- Axle for two rollers that press a spring's force onto a curved track.
- It sits in the middle of a tongue 7.5 mm thick, in a reamed 11.5 mm bore.
- One ball bearing, 10 x 15 x 4 mm, runs on each side as a roller. Its outer ring must stay 0.5 mm clear of the tongue.
- A cap at each end keeps the bearing's inner ring on. The cap has a 6.9 mm spigot, 1.5 mm long, and an M3 x 8 countersunk screw on the axis.
- Load: 907 N across the pin, shared by the two rollers.
- Indoors, never washed.
- Five a year.

The pin's middle is 8.5 mm long in a 7.5 mm tongue. It stands out 0.5 mm on each side, and those shoulders hold the inner rings off the tongue without loose washers. At 11.47 mm it leaves 0.03 mm of play in the bore for retaining compound.

Each end has a 10 mm seat as long as the bearing, 4 mm, so the pin is 16.5 mm long. Half the load, 454 N, acts 2 mm outside the shoulder. That bends the 10 mm section with only 9 MPa, so free-cutting 303 stainless is strong enough and needs no hardening or plating.

A 7 mm recess, 1.7 mm deep, takes each cap's spigot. One M3 thread runs right through and serves both screws, whose ends stay apart in the middle. Both ends are alike, so the pin cannot be fitted the wrong way round. It is turned in two chuckings, one seat in each.

CAD program (OpenSCAD, mm):

```openscad
// Roller pin.

$fn = 96;

BOND = 0.03;  // play on the diameter, for retaining compound

GAP = 25;
PLAY = 0.5;  // between layers that pass each other
LEAD_IN = 0.3;
ROLLER_BORE = 10;  // 6700
ROLLER_WIDTH = 4;
RIM_Z = [PLAY, 21.5];
WEB_Z = [RIM_Z[1], GAP - PLAY];
BRACKET_TOP = WEB_Z[0] - PLAY;
SPRING_Z = (PLAY + BRACKET_TOP) / 2;
TONGUE_Z = [7, 14.5];
PIN_D = 11.5;
ROLLER_Z = [TONGUE_Z[0] - PLAY - ROLLER_WIDTH, TONGUE_Z[1] + PLAY];
CAP_T = 1.5;
CAP_SPIGOT = 7;

// The pin is alike at both ends; z = 0 is its middle.
seat = ROLLER_BORE / 2;
middle = (PIN_D - BOND) / 2;
half = ROLLER_Z[1] - SPRING_Z;
end = half + ROLLER_WIDTH;

outside = [
    [middle, half - 0.2],
    [middle - 0.2, half],
    [seat, half],
    [seat, end - LEAD_IN],
    [seat - LEAD_IN, end]
];
inside = [
    [CAP_SPIGOT / 2, end],
    [CAP_SPIGOT / 2, end - CAP_T - 0.2],
    [1.5, end - CAP_T - 0.2]
];

// The same corners at the other end, in reverse order.
function other_end(points) =
    [for (i = [len(points) - 1 : -1 : 0]) [points[i][0], -points[i][1]]];

// A solid of revolution about z, from its (r, z) corners.
module turned(profile) {
    rotate_extrude()
        polygon(profile);
}

turned(concat(other_end(outside), outside, inside, other_end(inside)));
```
